The right arm of a small walking robot swings through 43° at each turn of the cranks, 25 times a minute, and carries only itself. It hangs on a split shoulder pin with a 3.9 mm journal. Take the plane 0.1 mm outside that pin's collar as datum: the pin's 4.5 mm barbs have their backs 3.9 mm and their tips 5 mm outboard.

A round driving pin of 4.3 mm also reaches 5 mm outboard. It moves between 11.7 and 19.0 mm from the shoulder's axis, and must swing the arm without jamming. The thigh's outer face lies 0.5 mm inboard of the datum, and the lower part of the arm sweeps across it. The hand should reach 50 to 65 mm from the shoulder, with a bent elbow. Other builds use the arm's 4 mm holes. Volume is 100,000 a year.

The driving pin changes its distance from the shoulder by 7.3 mm, so the arm needs a slot. I make it 4.5 mm wide, for 0.2 mm of play, and let the pin's centre run from 11.2 to 19.1 mm. That leaves a little at both ends.

The elbow is at 23.6 mm and bends by 59°. The forearm's last hole, 43 mm on, is then about 59 mm from the shoulder. Half a millimetre to the thigh is too little for a swinging part, so the forearm's inner face is set back by 0.8 mm and bevelled by 0.9 mm. The gap becomes 1.3 mm, and an edge that does touch slides over.

The arm is an ABS moulding 5 mm thick, parted at mid-thickness and cored from the inner side. The shoulder hole is 4 mm, with a 5 mm recess for the barbs. A peg on the upper arm, a raised socket and four holes on the forearm take other pieces.

CAD program (build123d, mm):

```python
"""Arm right."""

import functools
import math
from build123d import *

pitch, hole_d, thick = 7, 4, 5
half = pitch / 2                    # half a beam's width, and the radius of its ends
wall, edge, lead, taper = 1.5, 0.4, 0.3, 1
play = 0.2
grip = 0.08
pin_leg = 4.5
land = 2.8
sink_d, sink_h = 5, 1.2             # the recess that hides a barb


def polar(length, angle, start=(0, 0)):
    return start[0] + length * math.cos(math.radians(angle)), start[1] + length * math.sin(math.radians(angle))


def heading(a, b):
    return math.degrees(math.atan2(b[1] - a[1], b[0] - a[0]))


upper_arm, elbow_bend, forearm_holes, forearm_boss, arm_slot = 23.6, 59, (1, 9, 34.3, 43), 20.7, (11.2, 19.1)
forearm_relief, forearm_bevel, drive_pin_d = 0.8, 0.9, 4.3


def contour(corners):
    """A sketch, anticlockwise, through corners (x, y), round centres (x, y, r) and along arcs ("arc", x, y). A negative r is hollow."""
    stops, bulges = [], {}
    for corner in corners:
        if corner[0] == "arc":
            bulges[len(stops) - 1] = corner[1:]
        else:
            stops.append((corner[:2], corner[2] if len(corner) > 2 else 0))
    spans = list(zip(stops, stops[1:] + stops[:1]))
    out = [heading(a, b) - math.degrees(math.acos((ra - rb) / math.dist(a, b))) for (a, ra), (b, rb) in spans]
    edges = []
    for k, ((a, ra), (b, rb)) in enumerate(spans):
        start, end = polar(ra, out[k], a), polar(rb, out[k], b)
        edges.append(Edge.make_three_point_arc(start, bulges[k], end) if k in bulges else Edge.make_line(start, end))
        sweep = (out[(k + 1) % len(spans)] - out[k]) % 360 - 360 * (rb < 0)
        if rb:
            edges.append(Edge.make_three_point_arc(end, polar(rb, out[k] + sweep / 2, b), polar(rb, out[k] + sweep, b)))
    with BuildSketch(mode=Mode.PRIVATE) as sketch:
        add(Face(Wire(edges)))
    return sketch.sketch


def discs(points, diameter):
    with BuildSketch(mode=Mode.PRIVATE) as sketch:
        with Locations(*points):
            Circle(diameter / 2)
    return sketch.sketch


def bar(a, b, width=pitch):
    return contour([(*a, width / 2), (*b, width / 2)])


def drafted(face, start, end, angle=taper, bevel=0):
    """The face drawn from level start to level end, narrowing as it goes."""
    way = math.copysign(1, end - start)
    with BuildPart(mode=Mode.PRIVATE) as step:
        extrude(Pos(0, 0, start) * face, amount=abs(end - start), dir=(0, 0, way))
        if angle:
            sides = [f for f in step.faces() if abs(f.normal_at().Z) < 0.5]
            draft(sides, Plane((0, 0, start), z_dir=(0, 0, way)), angle)
        if bevel:
            chamfer(step.faces().sort_by(Axis.Z)[-1 if way > 0 else 0].outer_wire().edges(), bevel)
    return step.part


def pad(sketch, start, end, angle=taper, bevel=0, mode=Mode.ADD):
    add([drafted(face, start, end, angle, bevel) for face in sketch.faces()], mode=mode)


def pocket(sketch, start, end, angle=taper):
    pad(sketch, start, end, angle, mode=Mode.SUBTRACT)


def coring(sketch, holes=(), keep=None, rim=wall, corner=0.55):
    """What a plate loses on its hollow side: all but a rim, a boss round each hole, and what is kept."""
    with BuildSketch(mode=Mode.PRIVATE) as room:
        offset(sketch.face(), -rim - corner)
        if holes:
            add(discs(holes, hole_d + 2 * (wall + corner) - 0.2), mode=Mode.SUBTRACT)
        if keep:
            offset(keep.faces(), corner, mode=Mode.SUBTRACT)
    with BuildSketch(mode=Mode.PRIVATE) as rounded:
        for face in room.faces():
            if face.area > 0.15:
                offset(face, corner, mode=Mode.ADD)
    return rounded.sketch


def turn(profile, at=((0, 0),), plane=Plane.XY, mode=Mode.ADD):
    """A profile of (radius, height), revolved about the plane's normal at each place."""
    with BuildPart(mode=Mode.PRIVATE) as step:
        revolve(Plane.XZ * contour(profile), Axis.Z)
    add([plane * Pos(*place) * step.part for place in at], mode=mode)


def socket(points, mouth, floor, diameter=hole_d, plane=Plane.XY):
    """Blind holes with a lead-in. A deep one grips on a straight land, and has draft before and behind it."""
    r, depth, way = diameter / 2, abs(floor - mouth), math.copysign(1, floor - mouth)
    side = [(r, lead), (r, depth)]
    if depth > lead + land + 0.2:
        end, slope = min(depth, pin_leg), math.tan(math.radians(0.7))
        side = [(r + (end - land) * slope, lead), (r, end - land), (r, end)] + [(r - (depth - end) * slope, depth)] * (depth > end)
    turn([(x, mouth + way * z) for x, z in [(0, 0), (r + lead, 0), *side, (0, depth)]], points, plane, Mode.SUBTRACT)


def bore(points, low=0, high=thick, diameter=hole_d, waist=None):
    """Through holes with a lead-in at both mouths. The mould's two pins meet at the waist."""
    r = diameter / 2
    if abs(high - low) > 2 * (lead + land):
        for mouth in (low, high):
            socket(points, mouth, waist or (low + high) / 2, diameter)
    else:
        turn([(0, low), (r + lead, low), (r, low + lead), (r, high - lead), (r + lead, high), (0, high)], points, mode=Mode.SUBTRACT)


def pivot_hole(points, low=0, high=thick, barb_at=None):
    """A running hole whose far end is recessed for the barb."""
    seat = high - sink_h if barb_at is None else barb_at
    way, r = math.copysign(1, high - low), hole_d / 2
    turn([(0, low), (r + lead, low), (r, low + way * lead), (r, seat), (sink_d / 2, seat), (sink_d / 2 + 0.05, high), (0, high)], points, mode=Mode.SUBTRACT)


def hexagon(corners, angle=0):
    return contour([polar(corners / 2, angle + 60 * k) for k in range(6)])


def toward(origin, direction):
    """A plane square to a direction; a hexagon on it has two corners level with its origin."""
    direction = Vector(direction)
    return Plane(origin, x_dir=direction.cross(Vector(0, 0, 1)) if abs(direction.Z) < 0.9 else (1, 0, 0), z_dir=direction)


def peg(origin, direction, length=pin_leg, root=0.5, hole=hole_d):
    """The kit's hexagon peg. It grips a round hole with its corners, which crush a little and so spare the hole's wall."""
    add(toward(origin, direction) * drafted(hexagon(hole + grip), -root, length, 0, hole / 10))


@functools.cache
def make_arm_left():
    elbow = (upper_arm, 0)
    along = lambda distance: polar(distance, -elbow_bend, elbow)
    crook = polar(half / math.cos(math.radians(elbow_bend / 2)), -90 - elbow_bend / 2, elbow)
    shape = contour([(0, 0, half), crook, (*along(forearm_holes[-1]), half), (*elbow, half)])
    slot = [(x, 0) for x in arm_slot]
    holes = [along(d) for d in (*forearm_holes, forearm_boss)]
    with BuildPart() as part:
        pad(shape, thick / 2, thick, bevel=edge)
        pad(shape, thick / 2, forearm_relief, bevel=forearm_bevel)  # the forearm is set back and bevelled, to pass the thigh
        pad(bar((0, 0), elbow), thick / 2, 0)
        pocket(coring(shape, [(0, 0), *holes], bar(*slot, pitch - 0.3)), 0, thick - wall)
        bore(holes[:1])
        bore(holes[1:], forearm_relief)
        pivot_hole([(0, 0)])
        pad(discs([along(forearm_boss)], 6.1), thick - 1, thick + 2.5, bevel=0.2)
        socket([along(forearm_boss)], thick + 2.5, thick / 2)
        for face in (0, thick):
            pocket(bar(*slot, drive_pin_d + play), thick / 2, face, -taper)
        peg((5.5, half, thick / 2), (0, 1, 0), 4.5)
    return part.part


piece = make_arm_left()

with BuildPart() as part:
    mirror(piece, Plane.XY)

result = part.part
```
